We need a part that stops stray light inside a robot's obstacle sensor. Infrared emitters and receivers sit on an upright board and look out through a smoked visor. Light must not pass from an emitter to a receiver behind the visor.

Take the middle of the board's front face as the datum. Emitters are at x ±23 and ±69, receivers at 0 and ±46, all at mid-height. The visor's inner face is an arc of radius 377.7 mm in plan, 19.7 mm in front of the board at x 0. Visor walls leave 4.3 mm below the centre line and 4.7 above. Screw bosses 6.5 mm across stand at x ±86 and pull the board toward the visor. Both faces vary a little from robot to robot. 3,000 a year.

Light leaks through any gap at the board or the visor, so the part has to fill a depth that varies. Black NBR does that. It is moulded 0.4 mm longer than the gap, and the board's screws squeeze it. To squeeze the whole block takes about 34 N (484 mm² of rubber at 3 MPa, 17 mm deep on average). Held only at x ±86, the FR4 board, 24 mm high and 1.6 thick, bows by 0.4 mm under about 1 N, and light can leak at the middle tubes. So the visor's designer is asked for two more screw bosses, 5.5 mm across at the root and 18.1 long, at x ±34.5 and mid-height, and the board's designer for 3.2 mm holes to match. These bosses will stand in empty cells, which are still 6.0 mm high at the visor, and keep the bow under 0.1 mm, so the middle tubes will be squeezed too. The visor and the board don't have them yet, and until both do, light can leak there.

Each of the seven devices gets its own tube, 8 x 6.4 mm, at the 23 mm pitch. Between the tubes lie empty cells with webs of 1.5 mm, so light has two walls to cross and the rubber has no thick lumps.

The block is 165 x 8.4 mm, which fits between the bosses at x ±86 and within the visor's walls. Its front follows the visor's arc, so it is about 20 mm deep in the middle and 11 at the ends. The tubes and the outside both taper by 0.6° toward the visor, so the piece leaves its mould and its outer walls stay even.

CAD program (build123d, mm):

```python
"""Light baffle. A tube for each emitter and each eye, and a blind one between them.

Drawn where it sits in the robot: y points forward to the visor, z up, and the middle of the board's front face is at (0, NOSE_Y, NOSE_Z).
"""

import math
from build123d import *

BODY = (185, 246, 2000, 380, 70)  # half width, half length, radii of the sides, the ends and the corners
WAIST_Z = 80
DRAFT = 1
WELL_Z = 110
VISOR_WALL = 2
VISOR_DRAFT = 0.6
EMITTERS_X, EYES_X = (-69, -23, 23, 69), (-46, 0, 46)  # the obstacle sensor's
BAFFLE, BAFFLE_CELL, BAFFLE_WEB, BAFFLE_SQUEEZE = (165, 8.4), (8, 6.4), 1.5, 0.4
PORT_Z = 67.5
NOSE_Y = 224
NOSE_Z = 96
UP = (Align.CENTER, Align.CENTER, Align.MIN)


def lean(height):
    return height * math.tan(math.radians(DRAFT))


def facing_front(y, x=0, z=0, turn=0):
    """Its z points to the nose, and its x lies at that angle above x."""
    return Location((x, y, z), (-90, 0, -turn))


def drafted(sketch, height, angle=DRAFT):
    """A prism on z = 0 that narrows upward."""
    with BuildPart() as prism:
        extrude(sketch, amount=height, taper=angle)
    return prism.part


def peg(d, height, angle=0.5):
    """A boss or core pin on z = 0, d across at its root."""
    with BuildPart() as cone:
        Cone(d / 2, d / 2 - height * math.tan(math.radians(angle)), height, align=UP)
    return cone.part


def rounded(size, radius, grow=0):
    with BuildSketch() as sketch:
        RectangleRounded(size[0] + 2 * grow, size[1] + 2 * grow, radius + grow)
    return sketch.sketch


def nose(inset):
    """The round of the nose, that far inside its skin."""
    with BuildPart() as cone:
        with Locations(Location((0, BODY[1] - BODY[3], PORT_Z), -90)):
            add(peg(2 * (BODY[3] - inset + lean(WAIST_Z - PORT_Z)), WELL_Z - PORT_Z, DRAFT))
    return cone.part


def from_nose_board(sketch):
    """A drafted prism from the nose board's face a little into the visor's."""
    with BuildPart() as prism:
        with Locations(facing_front(NOSE_Y, 0, NOSE_Z)):
            add(drafted(sketch, BODY[1] - NOSE_Y, VISOR_DRAFT))
        add(nose(VISOR_WALL - BAFFLE_SQUEEZE), mode=Mode.INTERSECT)
    return prism.part


xs, (width, height) = sorted(EMITTERS_X + EYES_X), BAFFLE_CELL
# The blind cells at x -34.5 and 34.5 also leave room for the two middle screw bosses asked of the visor, 5.5 across
cells = [(x, width) for x in xs] + [((a + b) / 2, b - a - width - 2 * BAFFLE_WEB) for a, b in zip(xs, xs[1:])]
end = (xs[-1] + width / 2 + BAFFLE_WEB, BAFFLE[0] / 2 - BAFFLE_WEB)
cells += [(s * sum(end) / 2, end[1] - end[0]) for s in (-1, 1)]
with BuildPart() as baffle:
    add(from_nose_board(rounded(BAFFLE, 1.5)))
    for x, w in cells:
        with Locations(facing_front(NOSE_Y, x, NOSE_Z)):
            add(drafted(rounded((w, height), 0.8), BODY[1] - NOSE_Y, VISOR_DRAFT), mode=Mode.SUBTRACT)

result = baffle.part
```
